The door of an incubator closes against a flat steel frame round an opening 920 mm wide and 375 mm high, and this seal runs along the opening's top or bottom edge, meeting upright lengths of the same section at the corners. The shut door stands 7.2 mm from the frame, give or take 0.9 mm, and there is a free strip 15 mm wide round the opening before screw heads and a cable grommet begin. It holds in air at up to 60 °C, is wiped with water and 70% ethanol, and must yield easily, because closing the door may take no more than 50 N; 1,200 are needed a year.

A soft seal with plenty of travel is wanted here, more than a strong one. I take a hollow profile in silicone sponge, 12 mm wide and 9 mm high with a 1.2 mm wall. Its walls bend when the door shuts, which takes far less force than squashing a solid strip.

In the 7.2 mm gap it is pressed by 1.8 mm, or 20%. With the gap 0.9 mm wider or narrower the squeeze is still 10 or 30%, so a slightly uneven door seals all round. The cavity is 6.6 mm high, and its walls never meet.

The profile is extruded and sawn to length, so the section needs no mould. Both ends are mitred at 45 degrees: the inner edge is 920 mm long, like the opening, and the outer one 944 mm. The corners then close without a gap, and the seal keeps within the 15 mm strip. Silicone bears the heat and the ethanol.

CAD program (CadQuery, mm):

```python
"""Long gasket. Hollow silicone profile with mitred ends."""

import cadquery as cq

MOUTH = 460
GASKET_W, GASKET_H = 12, 9
WALL, R = 1.2, 4.4  # a sponge bulb, squeezed 20%

length = 2 * MOUTH + 2 * GASKET_W


def bar(w, h, r, z=0):
    """A rounded bar along X, standing on z and longer than the gasket."""
    return (
        cq.Workplane("XY", origin=(0, 0, z))
        .box(length + 2, w, h, centered=(True, True, False))
        .edges("|X")
        .fillet(r)
    )


# A length along X whose long side looks to -Y.
x, y = length / 2 + 1, GASKET_W / 2 + 1
plan = (
    cq.Workplane("XY")
    .polyline([(-x, -y), (x, -y), (x - 2 * y, y), (-x + 2 * y, y)])
    .close()
    .extrude(GASKET_W, both=True)
)

result = (
    bar(GASKET_W, GASKET_H, R)
    .cut(bar(GASKET_W - 2 * WALL, GASKET_H - 2 * WALL, R - WALL, WALL))
    .intersect(plan)
)
```
